Job: carry the roller through which an air gripper's rod drives both fingers. The rod is 7.42 mm in diameter and has a 4.4 mm slot across its end. A 2.5 mm hole crosses both prongs square to the slot, with a 90° countersink, 3.1 across, on the upper side.

The roller lies in the slot; it is 4.3 long with a 2.6 mm bore, and must turn freely. It is held there by hand while the pin goes through, so the pin has to find its way.

The rod pushes with up to 141 N and pulls with 110, at 180 cycles a minute. The pin must not wander, yet a dealer has to be able to take it out to change seals. Around the rod there is a round opening of 17 mm, and the pin must stay inside it. 3,000 a year.

A pressed pin would hold, but driving it out would strain the rod's thin prongs each time the seals are changed. So this one is loose, with a head at one end and a groove for a 1.9 mm E-ring at the other.

The shank is 2.47 mm, 0.03 under the hole. A loose pin bears along the whole of both prongs, so the rod's full 7.42 mm counts. With 141 N spread over the slot, bending is 141 × 7.42 / 8 / 1.48, about 88 MPa, which is little for hardened 420. The groove, 1.9 at its root, begins 0.08 mm outside the rod, so it lies clear of that bending.

The head is 3 mm across and 1 high. A short cone under it sits in the rod's countersink. Overall the pin reaches 4.7 mm to one side of the rod's axis and 5.4 to the other, well within the opening.

Its tip has a 0.4 mm chamfer to pick up the roller. The pin is turned from stainless 420, hardened, and ground on the shank, where the roller runs.

The part in FreeCAD (millimetres):

```python
"""Centre pin."""

import FreeCAD as App
import Part
from FreeCAD import Vector

LEAD = 0.3  # lead-in chamfers for assembly
RUNNING = 0.03  # play of a ground pin in its bore
PIN_HEAD_D, PIN_HEAD_H, PIN_HEAD_CHAMFER = 3, 1, 0.15
PIN_D, PIN_L, PIN_LEAD = 2.5, 9.1, 0.4
PIN_GROOVE_D, PIN_GROOVE_W, PIN_GROOVE_AT = 1.9, 0.55, 7.5  # groove for a DIN 6799 ring 1.9
PIN_SEAT = LEAD - (PIN_HEAD_D - PIN_D) / 2  # how deep the head's rim lies in the rod's countersink
PIN_NECK = LEAD + RUNNING / 2


def half_section(*corners):
    """A face of (diameter, z) corners, to be revolved about Z."""
    points = [Vector(d / 2, 0, z) for d, z in corners]
    return Part.Face(Part.makePolygon(points + points[:1]))


def groove(root_d, outer_d, at, width):
    """The section of a square groove."""
    return half_section((root_d, at), (outer_d, at), (outer_d, at + width), (root_d, at + width))


ring_groove = groove(PIN_GROOVE_D, PIN_HEAD_D, -PIN_GROOVE_AT - PIN_GROOVE_W, PIN_GROOVE_W)
shank_d = PIN_D - RUNNING
section = half_section(
    (0, -PIN_L), (shank_d - 2 * PIN_LEAD, -PIN_L), (shank_d, PIN_LEAD - PIN_L), (shank_d, -PIN_NECK), (PIN_HEAD_D, -PIN_SEAT),
    (PIN_HEAD_D, PIN_HEAD_H - PIN_HEAD_CHAMFER), (PIN_HEAD_D - 2 * PIN_HEAD_CHAMFER, PIN_HEAD_H), (0, PIN_HEAD_H))
pin = section.revolve(Vector(0, 0, 0), Vector(0, 0, 1), 360)
pin = pin.cut(ring_groove.revolve(Vector(0, 0, 0), Vector(0, 0, 1), 360))

result = pin
Part.show(result)
```
